This housing holds a toy's two drive wheels and swings about an upright axis when they are blocked, at up to 387 rpm. Datum: that axis and the floor; x runs along the axle, left positive.

- Above: a nylon ring, radii 6.9 to 8.3, at height 21.1 puts 1.0 N on it; bore 7.1 up to 27.4; a gear from 27.8.
- Around: a well, 35.5 across.
- On the axis: a 2 mm shaft, with a 6.25 pinion from 12.2 to 17.1.
- Axle: 2 mm, at 9, fitted from below. Wheels 18.6 across at ±7.9 to ±12.1. A 12.0 gear at x = 2.1 to 4.6, then a spacer to 6.18. The right end must lift 0.45. It must not go in reversed.
- Below: a cover, 32 across, from 2.8 to 4. It has two tongues, 2.1 wide, that close the axle's bearings from below, up to 7.92. Its posts end at (0, 11.5), height 6.1, and (−2.6, −11.8), height 10.9, there under a 0.15 spring with a 3.7 hole, and with a recess in its end, 3.8 across and 0.42 deep; screws 2.2 × 8.

100,000 a year.

It is a cup with a hub, moulded in acetal because hub and thrust face both slide on nylon. The cup is 34.6 mm across with a 1.2 mm wall; the roof's underside, at 19.5, clears a lifted tyre.

The 7 mm hub has a 2.1 mm bore for the shaft and ends 0.3 below the gear. A raised ring on the roof meets the one above. Two ribs hang from the roof right under it, and the left one takes most of the weight straight down to the axle. They have slots open below. The left rib fits between spacer and wheel and locates the axle; the right slot is 0.45 mm higher, for the lift.

A fin beside the pinion, on the right, is in the gear's way if the axle is put in end for end. One boss meets the cover's rear post. The other has a 3.6 mm spigot that centres the spring's hole. The inside draws straight downward.

The part in CadQuery (millimetres):

```python
"""Carrier. Its origin is on the floor, under the swivel; the axle lies along x."""

import math
import cadquery as cq

DRAFT = 1  # degrees, on faces that show
RIB_DRAFT = 0.6  # degrees, on ribs and bosses
PLAY = 0.1  # across, between the spring's hole and its spigot
SCREW_D = 2.2
PILOT_D = 1.76
BOSS_D = 4.8
SEAT = 1.2  # under a short screw's head
MODULE = 0.5
SHIFT = 0.3  # profile shift of the shaft's pinion, in modules
ADDENDUM = 0.95
PINION_TEETH = 10
AXLE_MESH = (0.25, 1.225, (0.15, 0.3))
SHAFT_D = 2
RUN_BORE = 2.1
SHAFT_PINION_Z, SPUR_Z = (12.2, 17.1), (27.8, 31)
WHEEL_D = 18
AXLE_Z = WHEEL_D / 2
AXLE_LIFT = 0.45
CARRIER_D, CARRIER_Z, CARRIER_WALL = 34.6, (2.8, 20.7), 1.2
BEARING_RIB_X, THRUST_RIB_X = (6.3, 7.5), (6.3, 7.65)  # at their feet; the left one locates the axle between spacer and wheel
CARRIER_SCREWS = [(0, 11.5, 4.9), (-2.6, -11.8, 9.7)]  # x, y, and z of each seat: they differ, so the cover fits one way only
HUB_D = 7
HUB_TOP = SPUR_Z[0] - 0.3
THRUST_Z, THRUST_RING = 21.1, (6.9, 8.3)  # the ring's radii: it lies over the axle's bearings
LEAF_T = 0.15
LEAF_EYE = (7, 5.4)
LEAF_HOLE = 3.7
Z = cq.Vector(0, 0, 1)


def turned(points, start=(0, 0, 0)):
    """A body of revolution from (radius, height) points, standing on start."""
    body = cq.Workplane("XZ").polyline(points).close().revolve(360, (0, 0, 0), (0, 1, 0))
    return body.translate(start)


def post(start, d, length, angle=RIB_DRAFT, lead=0):
    """A round post or hole, d across at its start, that narrows by angle; lead chamfers its far end.

    It hangs from its start if the length is negative.
    """
    end = d / 2 - abs(length) * slope(angle)
    tip = [(end, length - lead), (end - lead, length)] if lead else [(end, length)]
    return turned([(0, 0), (d / 2, 0), *tip, (0, length)], start)


def pilot(start, depth):
    """The hole that a screw forms its thread in, with its lead-in and pointed end."""
    r, grip = PILOT_D / 2, 5.4
    end = [(r - (depth - 1 - grip) * slope(2), depth - 1), (0.4, depth), (0, depth)]
    return turned([(0, 0), (SCREW_D / 2 + 0.05, 0), (r, 0.4), (r, grip), *end], start)


def slope(angle):
    """Rise over run."""
    return math.tan(math.radians(angle))


def tip_radius(teeth, shift, addendum=ADDENDUM):
    return MODULE * (teeth / 2 + addendum + shift)


def crown_depth(pinion, mesh):
    """From a pinion's axis to the roots of the crown gear that it drives."""
    return tip_radius(pinion, SHIFT) + mesh[0]


def bore(low, high, d):
    """A shaft's hole along z, with a lead-in at each end."""
    r = d / 2
    return turned([(0, low), (r + 0.2, low), (r, low + 0.3), (r, high - 0.3), (r + 0.2, high), (0, high)])


AXLE_CROWN_X = crown_depth(PINION_TEETH, AXLE_MESH)
COVER_TOP = CARRIER_Z[0] + CARRIER_WALL
LEAF_AT = cq.Vector(CARRIER_SCREWS[1]) + Z * SEAT  # its eye is clamped under the front screw
LEAF_SPIGOT = LEAF_HOLE - PLAY, 0.5  # centres the eye; the right bearing's rib clocks it

foot, top = CARRIER_Z
roof, (inner, outer), neck = top - CARRIER_WALL, THRUST_RING, SHAFT_PINION_Z[1] + 0.1

carrier = post((0, 0, foot), CARRIER_D, top - foot, DRAFT, 0.5)
carrier = carrier.cut(post((0, 0, foot), CARRIER_D - 2 * CARRIER_WALL, roof - foot, DRAFT))
carrier = carrier.union(
    turned([(0, neck), (2.4, neck), (2.5, roof), (HUB_D / 2, roof), (HUB_D / 2, HUB_TOP - 0.3), (HUB_D / 2 - 0.3, HUB_TOP), (0, HUB_TOP)])
)
carrier = carrier.union(
    turned([(inner, top), (outer, top), (outer - 0.1, THRUST_Z), (inner + 0.1, THRUST_Z)])
)  # the toy's weight rests on this ring

spread = (roof - COVER_TOP) * slope(RIB_DRAFT)
for rib in (THRUST_RIB_X, [-x for x in BEARING_RIB_X]):
    low, high = sorted(rib)
    wall = (
        cq.Workplane("XZ")
        .polyline([(low, COVER_TOP), (high, COVER_TOP), (high + spread, roof), (low - spread, roof)])
        .close()
        .extrude(20, both=True)
    )
    carrier = carrier.union(wall.intersect(post((0, 0, foot), CARRIER_D - CARRIER_WALL, top - foot, DRAFT)))

# stops the crown gear if the axle is put in end for end
fin = -BEARING_RIB_X[0] - 0.5, -AXLE_CROWN_X - 0.4
fin_height = roof - SHAFT_PINION_Z[0]
spread = fin_height * slope(RIB_DRAFT)
carrier = carrier.union(
    cq.Workplane(cq.Plane(origin=((fin[0] + fin[1]) / 2, 0, roof), xDir=(1, 0, 0), normal=(0, 0, -1)))
    .rect(fin[1] - fin[0] + 2 * spread, 1 + 2 * spread)
    .extrude(fin_height, taper=RIB_DRAFT)
)

for way, lift in ((1, 0), (-1, AXLE_LIFT)):  # the right wheel can lift
    r = RUN_BORE / 2
    z = AXLE_Z + SHAFT_D / 2 - r + lift + 0.01
    carrier = carrier.cut(
        cq.Workplane("YZ")
        .workplane(offset=way * (BEARING_RIB_X[0] - 1))
        .moveTo(-r, z)
        .lineTo(-r - 0.1, COVER_TOP)
        .lineTo(r + 0.1, COVER_TOP)
        .lineTo(r, z)
        .threePointArc((0, z + r), (-r, z))
        .close()
        .extrude(way * 3)
    )

rear, front = cq.Vector(CARRIER_SCREWS[0]) + Z * SEAT, LEAF_AT + Z * LEAF_T
for boss, d in ((rear, BOSS_D), (front, LEAF_EYE[1])):
    carrier = carrier.union(post(boss, d, roof - boss.z, -RIB_DRAFT))
carrier = carrier.union(post(front, LEAF_SPIGOT[0], -LEAF_SPIGOT[1], 3))
carrier = carrier.cut(pilot(rear, 11)).cut(pilot(front - Z * LEAF_SPIGOT[1], 8.9))
carrier = carrier.cut(bore(neck, HUB_TOP, RUN_BORE))

result = carrier
```
